- The upper half of a telescoping brace on a ski-tow pylon. Distances run down the brace from its upper hinge pin.
- Upper end: a 25 mm round fork whose shoulder is at 20 mm. Its 15 mm spigot is cut to suit this part, and the two are joined for good.
- Inner tube: 22 mm outside, sliding in from below. Its top end is 800 mm from the lower hinge pin.
- Needed length between pins: 930 to 1,285 mm, set once in each boat and then locked by two M6 × 35 cross bolts with 7 mm nuts.
- Load: 4,600 N of compression.
- Salt water and spray.
- 4,000 a year.

Sliding and locking settle this tube. Stock 25 × 1.2 mm in stainless 316 has a 22.6 mm bore, which gives the inner tube 0.6 mm of play. Bolt and nut also fit across it: 25 + 7 = 32 mm of the 35 mm screw.

It runs from 20 to 745 mm. At 1,285 mm between pins the tubes still overlap by 260 mm, and the brace can go on to 1,425 mm with 120 mm left.

Two 6.2 mm holes cross it, 25 and 85 mm from the mouth, where a deburring tool reaches them. They also guide the drill when the owner drills the inner tube. With the load shared by two bolts and two walls, each hole bears 4,600 / (4 × 6 × 1.2) = 160 MPa. That is the tube's most heavily loaded spot.

It is sawn, drilled in a jig and polished after welding.

The model, in FreeCAD:

```python
"""Outer tube."""

import FreeCAD as App
import Part
from FreeCAD import Vector

OUTER_L = 745
OUTER_D = 25
OUTER_WALL = 1.2
FORK_L = 20
LOCK_HOLE, LOCK_PLACES = 6.2, (25, 85)          # from the outer tube's mouth, in reach of a deburring tool
OUTER_HOLES = [place - OUTER_L for place in LOCK_PLACES]
d = OUTER_D
wall = OUTER_WALL
start = -OUTER_L
end = -FORK_L
holes = OUTER_HOLES

outer = Part.makeCylinder(d / 2, end - start, Vector(0, 0, start))
bore = Part.makeCylinder(d / 2 - wall, end - start, Vector(0, 0, start))
tube = outer.cut(bore)

lock_holes = [
    Part.makeCylinder(LOCK_HOLE / 2, 2 * d, Vector(0, -d, z), Vector(0, 1, 0))
    for z in holes
]

result = tube.cut(lock_holes)
Part.show(result)
```
